A robot's forearm begins with this short link, which turns with the output of the forearm's roll reducer. Take the reducer's output face as zero, with plus toward the hand. That face is Ø54, with a Ø36 pilot 4 mm high and eight M3 threads on Ø44. The reducer's fixed flange, Ø70, lies from −24 to −12 mm with 3 mm screw heads on it, and the elbow's face is at −24 mm. The next casting starts at +37 mm; its flange is 79 by 80 mm with corners on Ø85, and it has four M4 clearance holes at ±18, ±33 mm and a hole and a slot for Ø4 dowels at 0, ±34 mm. Cables run through the centre. The worst loads are 90 N sideways, 236 mm ahead of zero, and 18 Nm of twist. Yearly need: 1,500, for dry indoor use.

The reducer bolts up inside the link, so I put a 5 mm bulkhead across it at the output face. A Ø72 well behind the bulkhead turns round the fixed flange with 1 mm to spare all round, and the end stops 1 mm short of the elbow.

The side load gives 90 × 0.236 = 21 Nm. Spread over eight M3 screws on Ø44, the worst carries 4 × 21 / (8 × 0.044) = 240 N. The screws go in from the hand's end, through a Ø56 opening.

A356 in a gravity die, with one sand core, forms the two chambers; only the ends, the well, the bulkhead's seats and the holes are machined. The outside follows the next casting's flange, with a collar raised 0.5 mm at that end and a shallow hollow across the front. The thinnest wall, beside the well, is 3.5 mm.

The model, in build123d:

```python
"""Forearm tube. The reducer's output face, the brief's zero, lies at z = -178 here; +z points toward the hand."""

from collections import namedtuple
from functools import cache
from math import cos, radians, sin, tan
from build123d import *

STOCK = 1.5
LEAD_IN = 0.4
PRESS = 0.02
DRILL_POINT = 140
PITCH = {2.5: 0.45, 3: 0.5, 4: 0.7, 5: 0.8, 6: 1, 8: 1.25, 16: 1}
CLEAR = {2.5: 2.9, 3: 3.4, 4: 4.5, 5: 5.5, 6: 6.6, 8: 9}
Flat = namedtuple("Flat", "name on at w h")
Pocket = namedtuple("Pocket", "name on at w h r depth")
Bore = namedtuple("Bore", "name on at d depth fit eased", defaults=[False, False])  # fit: bored, with a lead-in; eased: the lead-in alone
Boss = namedtuple("Boss", "name on d around depth")  # left standing at the origin, in a ring groove
Track = namedtuple("Track", "name on r start end w depth")  # a round-ended groove about the origin
Backface = namedtuple("Backface", "name on d bore")
Drilled = namedtuple("Drilled", "name on at d depth")
Reamed = namedtuple("Reamed", "name on at d depth")
Tapped = namedtuple("Tapped", "name on at d depth")
CENTRE = [(0, 0)]


def polar(r, angle):
    return r * cos(radians(angle)), r * sin(radians(angle))


def circle_of(d, count, start=0):
    return [polar(d / 2, start + 360 * k / count) for k in range(count)]


def grid(us, vs):
    return [(u, v) for u in us for v in vs]


def both(v):
    return -v, v


def mirrored(half):
    """A closed outline from its half on the +v side."""
    return [*half, *[(u, -v, *r) for u, v, *r in reversed(half) if v]]


def top(z, x=0):
    return Plane((x, 0, z), (1, 0, 0), (0, 0, 1))


def under(z, x=0):
    return Plane((x, 0, z), (1, 0, 0), (0, 0, -1))


def side(y, x=0, z=0, lean=0, out=None):
    """Looks sideways from the axis at (x, z); u runs down the link, leaning back by lean."""
    return Plane((x, y, z), (-sin(radians(lean)), 0, -cos(radians(lean))), (0, out or y, 0))


Bolts = namedtuple("Bolts", "pcd count start d tapped")
Hat = namedtuple("Hat", "flange flange_t flange_pilot small length small_pilot race flex shaft bore ends outer inner o_ring")
HATS = {"J1": Hat(110, 12, (60, 5), 90, 25, (68, 6), 84, 62, 38, 29, (-4, 51.5), Bolts(102, 8, 22.5, 4, False), Bolts(77, 8, 22.5, 5, True), (90, 1.5)),
        "J4": Hat(70, 12, (36, 6), 54, 24, (36, 4), 50, 35, 20, 14, (-21.7, 27), Bolts(64, 8, 22.5, 3, False), Bolts(44, 8, 22.5, 3, True), (55, 1))}


def holes_of(bolts):
    return circle_of(*bolts[:3])


TUBE_ENDS, TUBE_HALF, TUBE_CORNER_D = (-201, -141), (39.5, 40), 85
TUBE_COLLAR = (11, 0.5)  # length and rise
TUBE_BULKHEAD = (-178, -173)
TUBE_SCOOP_R, TUBE_SCOOP_AT = 50, (86, -165)
FORE_BOLTS, FORE_DOWELS = grid(both(18), both(33)), grid([0], both(34))
J4_OUTPUT_SCREWS = Drilled("reducer", under(TUBE_BULKHEAD[0]), holes_of(HATS["J4"].inner), CLEAR[3], 8)
TUBE_SCREWS = Tapped("forearm", top(TUBE_ENDS[1]), FORE_BOLTS, 4, 9)
TUBE_WORK = [
    Flat("elbow end", under(TUBE_ENDS[0]), (0, 0), 86, 86),
    Bore("flange well", under(TUBE_ENDS[0]), CENTRE, 72, 15.5),
    Bore("output seat", under(TUBE_BULKHEAD[0] - 2), CENTRE, 57, 2),
    Bore("output pilot", under(TUBE_BULKHEAD[0]), CENTRE, HATS["J4"].small_pilot[0], 7.5, True), J4_OUTPUT_SCREWS,
    Flat("forearm end", top(TUBE_ENDS[1]), (0, 0), 86, 86),
    Bore("screw seat", top(TUBE_BULKHEAD[1] + 2), CENTRE, 52, 2),
    TUBE_SCREWS, Reamed("dowels", top(TUBE_ENDS[1]), FORE_DOWELS, 4 - PRESS, 4),
]


def outline(points):
    """A polygon; a third number rounds that corner."""
    flat = [p[:2] for p in points]
    turning = sum(a[0] * b[1] - a[1] * b[0] for a, b in zip(flat, flat[1:] + flat[:1]))
    with BuildSketch() as sketch:
        Polygon(*(flat if turning > 0 else flat[::-1]), align=None)
        for u, v, *radius in points:
            if radius:
                fillet(sketch.vertices().sort_by_distance((u, v, 0))[0], radius[0])
    return sketch.sketch


def rounded(w, h, r=0, at=(0, 0)):
    with BuildSketch() as sketch:
        with Locations(at):
            RectangleRounded(w, h, r) if r else Rectangle(w, h)
    return sketch.sketch


def discs(d, at=CENTRE):
    with BuildSketch() as sketch:
        with Locations(*at):
            Circle(d / 2)
    return sketch.sketch


def arc_slot(r, start, end, width):
    with BuildSketch() as sketch:
        with BuildLine(mode=Mode.PRIVATE):
            middle = CenterArc((0, 0), r, start, end - start)
        SlotArc(middle, width)
    return sketch.sketch


def raised(sketch, on, height, taper=0, mode=Mode.ADD):
    """Extrudes a sketch from a plane; a negative height goes into it."""
    return extrude(on * sketch, abs(height), dir=on.z_dir * (1 if height > 0 else -1), taper=taper, mode=mode)


def turned(profile, on=Plane.XY, mode=Mode.ADD):
    """Revolves (r, z) points about the plane's normal."""
    revolve(on * (Plane.XZ * outline(profile)), Axis(on.origin, on.z_dir), mode=mode)


def drill_depth(hole):
    if isinstance(hole, Tapped):
        return hole.depth + 2 * PITCH[hole.d]
    return hole.depth + (0.6 if isinstance(hole, Reamed) else 0)


def drill_size(hole):
    if isinstance(hole, Tapped):
        return round(hole.d - PITCH[hole.d], 2)
    return round(hole.d - 0.2, 1) if isinstance(hole, Reamed) else hole.d


def point_length(d):
    return d / 2 / tan(radians(DRILL_POINT / 2))


def cutter(feature):
    """What one machined feature takes away: above z = 0 for a face, below its mouth at z = 0 for the others."""
    with BuildPart() as tool:
        if isinstance(feature, Flat):
            raised(rounded(feature.w, feature.h, at=feature.at), Plane.XY, 2 * STOCK + 1)
        elif isinstance(feature, Backface):
            raised(discs(feature.d), Plane.XY, STOCK + 0.5)
        elif isinstance(feature, Pocket):
            raised(rounded(feature.w, feature.h, feature.r), Plane.XY, -feature.depth)
        elif isinstance(feature, Track):
            raised(arc_slot(feature.r, feature.start, feature.end, feature.w), Plane.XY, -feature.depth)
        elif isinstance(feature, Bore):
            r = feature.d / 2
            mouth = [(r + LEAD_IN, 0), (r, -LEAD_IN)] if feature.fit or feature.eased else [(r, 0)]
            turned([(0, 0), *mouth, (r, -feature.depth), (0, -feature.depth)])
        elif isinstance(feature, Boss):
            r, wall = feature.d / 2, feature.around / 2
            turned([(r - LEAD_IN, 0), (wall, 0), (wall, -feature.depth), (r, -feature.depth), (r, -LEAD_IN)])
        else:
            r, core, deep = feature.d / 2, drill_size(feature) / 2, drill_depth(feature)
            beyond = [(core, -feature.depth), (core, -deep)] if core < r else []
            turned([(0, 0), (r, 0), (r, -feature.depth), *beyond, (0, -deep - point_length(2 * core))])
    return tool.part


def machine(features):
    """Faces first, then tracks, pockets, bores and bosses, then holes."""
    for kinds in ((Flat, Backface), (Track,), (Pocket, Bore), (Boss,), (Drilled, Reamed, Tapped)):
        tools = [(feature, cutter(feature)) for feature in features if isinstance(feature, kinds)]
        if tools:
            add([feature.on.location * Pos(*spot) * tool for feature, tool in tools for spot in (CENTRE if kinds[0] in (Flat, Track, Boss) else feature.at)], mode=Mode.SUBTRACT)


def tube_section(more=0.0):
    deep, wide = [half + more for half in TUBE_HALF]
    with BuildSketch() as sketch:
        add(outline(mirrored([(-deep, 0), (1 - deep, wide), (deep - 1, wide), (deep, 0)])))
        Circle(TUBE_CORNER_D / 2 + more, mode=Mode.INTERSECT)
    return sketch.sketch


@cache
def tube_body():
    with BuildPart() as body:
        raised(tube_section(), top(TUBE_ENDS[0] - STOCK), TUBE_ENDS[1] - TUBE_ENDS[0] + 2 * STOCK)
        raised(tube_section(TUBE_COLLAR[1]), top(TUBE_ENDS[1] + STOCK), -TUBE_COLLAR[0] - STOCK)
        turned([(0, -45), (TUBE_SCOOP_R + 1.2, -45), (TUBE_SCOOP_R, 0), (TUBE_SCOOP_R + 1.2, 45), (0, 45)], side(0, *TUBE_SCOOP_AT, out=1), Mode.SUBTRACT)
    return body.part


@cache
def tube_room():
    (low, high), (seat, back) = TUBE_ENDS, TUBE_BULKHEAD
    with BuildPart() as room:
        turned([(0, low - STOCK), (34.5, low - STOCK), (34.5, low + 14, 3), (30, seat - STOCK, 2), (16.5, seat - STOCK), (16.5, back + STOCK), (32, back + STOCK, 3),
                (32, high - 19), (28, high - 13), (28, high + STOCK), (0, high + STOCK)])
    return room.part


body = tube_body()
room = tube_room()
work = TUBE_WORK

with BuildPart() as part:
    add(body)
    add(room, mode=Mode.SUBTRACT)
    machine(work)

result = part.part
```
